One per module, 20 a year. This slider takes the push of a motor's lead screw to a small metering syringe: 50 mm of travel at up to 1 mm/s, 45 N at stall. Lost motion spoils the metering, but side load on the screw is worse.

Datum: screw axis at the slider's motor-side face, y toward the syringe, z up. The screw carries a tab 3 mm thick and 14 mm wide, round below the axis and 10 mm high above it, with a 5.5 mm hex nut on the motor side. It comes down from above. The motor turns a nut on the screw, so the slider must keep the tab from turning. The plunger's thumb plate, 15.5 × 2 mm, sits at y 33 with an 11 mm stem behind and also drops in. The rail carriage's top is at z −19, M3 threads 3 mm deep at x ±7.5, y 17 and 27. Rubber stops, 10 mm across, meet it at x 0, z −11, y 0 and, at full travel, at x 12, z 0, y 38. Two magnetic switches lie along x 25 with tops at z −22.

Tab and plunger both arrive from above, so each gets a T-slot open at the top. I mill the slider from 6061-T6 and anodise it.

The tab's slot is 14.8 mm wide and 3.3 mm thick: 0.4 mm of float each way keeps side load off the screw, with only 0.3 mm of end play. Its straight flanks keep the tab from turning. Its neck is 9.6 mm wide, which clears the nut and leaves lips for the pull. The plunger's slot is 15.9 × 2.3 mm with a vee lead-in. It adds 0.3 mm of end play, so the two slots lose 0.6 mm at each reversal, or 0.07 mL in the syringe's 12.5 mm bore; the motor must take that up before it meters.

The body is 26 mm wide and 38 mm long, so its end faces meet both rubber stops. An 11 mm thick wall reaches out to x 31. It carries a 6 × 3 mm magnet, sunk in its underside at x 25, which passes 3 mm above the switches.

The carriage screws stand between the two slots, in counterbores down to z 3.5. From there M3 × 25 screws reach 2.5 mm into the carriage's threads.

CAD program (CadQuery, mm):

```python
"""Filtrate yoke. Rides on its carriage. A second T-slot takes the coupling tab, and its wall reaches out with a magnet over the reed switches"""

import math
import cadquery as cq

SIDES = (-1, 1)
CLEAR = {2.5: 2.9, 3: 3.4, 4: 4.5}
DRILL_POINT = 118
BASE_TOP = 43
AXIS_Z = 71
CAP_HEAD = 6.2
PLATE_SEAT = 1
CARRIAGE_TOP = 10
CARRIAGE_HOLES = (15, 10)
YOKE_HALF = 13
YOKE_TOP = 12
WALL_T = 11
WALL_R = 3
THUMB_DEPTH, THUMB_SLOT, THUMB_PLAY, STEM_PLAY, THUMB_LEAD_IN = 5, 2.3, 0.4, 0.6, 1.2  # T-slot for the plunger
TAB_W = 14
TAB_FLOAT = 0.4
TAB_SLOT = 3.3
TAB_NECK = 9.6
TAB_DEPTH = 6
SHOE_L = 38
SHOE_REACH = 31
SHOE_SCREW_SEAT = 3.5
SHOE_CARRIAGE_Y = 22
SHOE_MAGNET = (6, 3)
SHOE_MAGNET_X = 25
FILTRATE_RAIL_Z = BASE_TOP - PLATE_SEAT
FILTRATE_SYRINGE = dict(bore=12.5, barrel=13.8, length=67, flange=(24, 15.5), thumb=15.5, stem=11, plunger=78.5)  # 5 mL, 6 mL when full
CONE = math.tan(math.radians(90 - DRILL_POINT / 2))


def drilled(d, depth, origin):
    """A blind hole that ends in the drill's point."""
    return (
        cq.Workplane("XZ", origin=origin)
        .polyline([(0, 0), (d / 2, 0), (d / 2, depth), (0, depth + d / 2 * CONE)])
        .close()
        .revolve(360, (0, 0), (0, 1))
    )


SHOE_SCREWS = [(x * CARRIAGE_HOLES[0] / 2, SHOE_CARRIAGE_Y + y * CARRIAGE_HOLES[1] / 2) for x in SIDES for y in SIDES]


def open_seat(width, y, depth):
    """A round seat about the y axis, open to the top."""
    r = width / 2
    return (
        cq.Workplane("XZ", origin=(0, y, 0))
        .moveTo(-r, YOKE_TOP)
        .lineTo(-r, 0)
        .threePointArc((0, -r), (r, 0))
        .lineTo(r, YOKE_TOP)
        .close()
        .extrude(-depth)
    )


def yoke_blank(sides, under, top, length, screws, screw_seat, syringe):
    """A front wall, and a nose with a T-slot. The plunger's thumb plate drops in from above, its ribs at any angle."""
    floor = length - THUMB_DEPTH
    wall = (
        cq.Workplane("XY")
        .box(sides[1] - sides[0], WALL_T, under + top, centered=False)
        .translate((sides[0], 0, -under))
        .edges("|Y and >X")
        .fillet(WALL_R)
    )
    nose = (
        cq.Workplane("XY", origin=(0, 0, -under))
        .box(2 * YOKE_HALF, length, under + YOKE_TOP, centered=(True, False, False))
    )
    middle, half = floor + THUMB_SLOT / 2, THUMB_SLOT / 2 + THUMB_LEAD_IN
    vee = (
        cq.Workplane("YZ")
        .polyline([(middle - half, YOKE_TOP), (middle, YOKE_TOP - half), (middle + half, YOKE_TOP)])
        .close()
        .extrude(YOKE_HALF, both=True)
    )
    return (
        wall.union(nose)
        .cut(open_seat(syringe["thumb"] + THUMB_PLAY, floor, THUMB_SLOT))
        .cut(open_seat(syringe["stem"] + STEM_PLAY, floor, THUMB_DEPTH))
        .cut(vee)
        .copyWorkplane(cq.Workplane("XY", origin=(0, 0, top)))
        .pushPoints(screws)
        .cboreHole(CLEAR[3], CAP_HEAD, top - screw_seat)
    )


SHOE_UNDER = AXIS_Z - FILTRATE_RAIL_Z - CARRIAGE_TOP

yoke = (
    yoke_blank((-YOKE_HALF, SHOE_REACH), SHOE_UNDER, YOKE_TOP, SHOE_L, SHOE_SCREWS, SHOE_SCREW_SEAT, FILTRATE_SYRINGE)
    .cut(open_seat(TAB_NECK, 0, TAB_DEPTH))
    .cut(open_seat(TAB_W + 2 * TAB_FLOAT, TAB_DEPTH - TAB_SLOT, TAB_SLOT))
    .cut(drilled(SHOE_MAGNET[0] + 0.1, SHOE_MAGNET[1], (SHOE_MAGNET_X, WALL_T / 2, -SHOE_UNDER)))
)

result = yoke
```
